Three limit switches ride on each of our robot carriages and need a common holder.

Datum: the middle switch's axis, on the carriage face that looks at the track. The other two stand 40 mm before and 40 mm behind it. The middle one is offset 12.5 mm to one side of the centre line, the outer two 12.5 mm to the other. All are M18 x 1, 70 mm long and 70 g, with 24 mm lock nuts on the carriage's side. Their faces stand 42 mm out from the carriage, adjustable by a few millimetres.

On one carriage the plate begins only 85 mm from the datum, so the holder reaches out past its edge. On another it begins at 65 mm, and the other two have a window behind the switches, 58 mm to each side of the datum along the track and 56 mm wide, so the nuts and the switches' rear ends stand free on all of them. A crash brings 56 m/s². Make 240 a year, the same for every carriage.

A plain flat bar, 195 x 55 x 12 mm, is enough. The switches screw straight into it, so their own threads set the sensing gap and the lock nuts hold it.

The thickness comes from that thread: 12 mm gives twelve turns of M18 x 1. Strength hardly counts, since three switches at 56 m/s² pull with only 12 N.

The bar runs from 60 mm on one side of the datum to 135 mm on the other. Two M6 threads at 95 and 120 mm fall on the carriage plate even where it begins at 85 mm. The 55 mm width leaves 6 mm of steel outside each switch thread.

S235 is sawn to length, drilled and tapped in one clamping, and blackened.

The model, in CadQuery:

```python
"""Switch bar. The origin is on its centre line, 12.5 mm beside the middle switch's axis, in the face that lies on the carriage; z points to the track."""

import cadquery as cq

SWITCH_D = 18
SWITCH_PITCH = 40
SWITCH_BAR = (195, 55, 12)
SWITCH_FIX = (95, 120)
CAM_LANE = 12.5
SWITCHES = [(-SWITCH_PITCH, -CAM_LANE), (0, CAM_LANE), (SWITCH_PITCH, -CAM_LANE)]  # overtravel, end zone, overtravel

length, width, thickness = SWITCH_BAR
result = (
    cq.Workplane("XY")
    .box(length, width, thickness, centered=(False, True, False))
    .translate((-1.5 * SWITCH_PITCH, 0, 0))
    .cut(cq.Workplane("XY").pushPoints(SWITCHES).circle(SWITCH_D / 2).extrude(thickness))
    .cut(cq.Workplane("XY").pushPoints([(x, 0) for x in SWITCH_FIX]).circle(6 / 2).extrude(thickness))
)
```
